This plate joins a charger's plastic head to its steel post. Origin: the head's centre; y up, millimetres.

- **Post, behind:** hollow section 120 wide, 3 mm wall, with an opening 98 wide from y = −212 to −133. The joint is permanent.
- **Head, in front:** four M6 screws from behind at (±78, ±135). Socket posts press at (±50, −62) and (0, −116). A 9 mm moulding stub stands at the centre.
- **Cables:** pass from post to head inside a foam ring, whose opening is 98 wide from y = −201 to −133. The ring is 6 wide and needs a flat face behind it. A 72 mm rubber guard goes on the lower edge of the passage.
- **Outline:** hidden by the head, whose lower end has radius 157.5 about (0, −76) and is cut flat at y = −226.5.
- **Load:** 500 N of leaning at y = 233.

Outdoors, −35 to +55 °C. 20,000 a year; the deburring trough takes 300 mm.

One flat blank of 3 mm S235, 184 × 373 mm, reaches all four screws and backs the whole foam ring.

When the head is pulled forward at its top, each upper screw takes 500 × 368 / 270 / 2 = 341 N, 18 mm outside the post. If a strip 36 mm wide carries that, it sees about 114 MPa; this is an estimate, to be tested.

The cable window is 92 × 62 mm. It lies 3 mm inside the foam ring's opening, and 3 mm inside the post's at the sides and top, where a weld runs. Its 10 mm corners leave exactly 72 mm of straight edge for the guard.

The lower corners are cut off at a slant. Square ones would lie 169 mm from the head's lower centre and show beyond its 157.5 mm radius. The screw holes are 7 mm, for play, and a 12 mm hole clears the stub.

The plate is pierced and blanked in one stroke. It is too long for the trough, so its edges are chamfered on the mill before welding and coating.

The model, in OpenSCAD:

```openscad
// Head plate.

$fn = 96;
eps = 0.01;

M6_CLEAR = 7;

// head plate
PLATE_T = 3;
PLATE_W = 184;
PLATE_TOP = 155;
PLATE_BOTTOM = -218;
PLATE_CORNER = 36;
OUTLINE_R = 12;

// in the head plate
CABLE_WINDOW = [92, 62];
CABLE_WINDOW_Y = -167;
OPENING_R = 10;

MOUNTS = corners(78, 135);
SPRUE_D = 9;

function corners(dx, dy, y = 0) =
    [for (sy = [-1, 1], sx = [-1, 1]) [sx * dx, y + sy * dy]];

// A closed outline from its right half.
function both_sides(half) =
    concat(half, [for (i = [len(half) - 1 : -1 : 0]) [-half[i][0], half[i][1]]]);

module rounded(size, radius) {
    offset(r = radius)
        square([size[0] - 2 * radius, size[1] - 2 * radius], center = true);
}

module hole(d, z0, z1, at = [[0, 0]]) {
    for (p = at)
        translate([p[0], p[1], z0 - eps])
            cylinder(d = d, h = z1 - z0 + 2 * eps);
}

module pocket(size, z0, z1, at = [0, 0], radius = 0) {
    translate([at[0], at[1], z0 - eps])
        linear_extrude(height = z1 - z0 + 2 * eps)
            rounded(size, radius);
}

x = PLATE_W / 2;
half = [
    [x - PLATE_CORNER, PLATE_BOTTOM],
    [x, PLATE_BOTTOM + PLATE_CORNER + 14],
    [x, PLATE_TOP]
];

difference() {
    linear_extrude(height = PLATE_T)
        offset(r = OUTLINE_R)
            offset(delta = -OUTLINE_R)
                polygon(both_sides(half));
    pocket(CABLE_WINDOW, 0, PLATE_T, [0, CABLE_WINDOW_Y], OPENING_R);
    hole(M6_CLEAR, 0, PLATE_T, MOUNTS);
    hole(SPRUE_D + 3, 0, PLATE_T);  // clears the moulding stub on the head's back
}
```
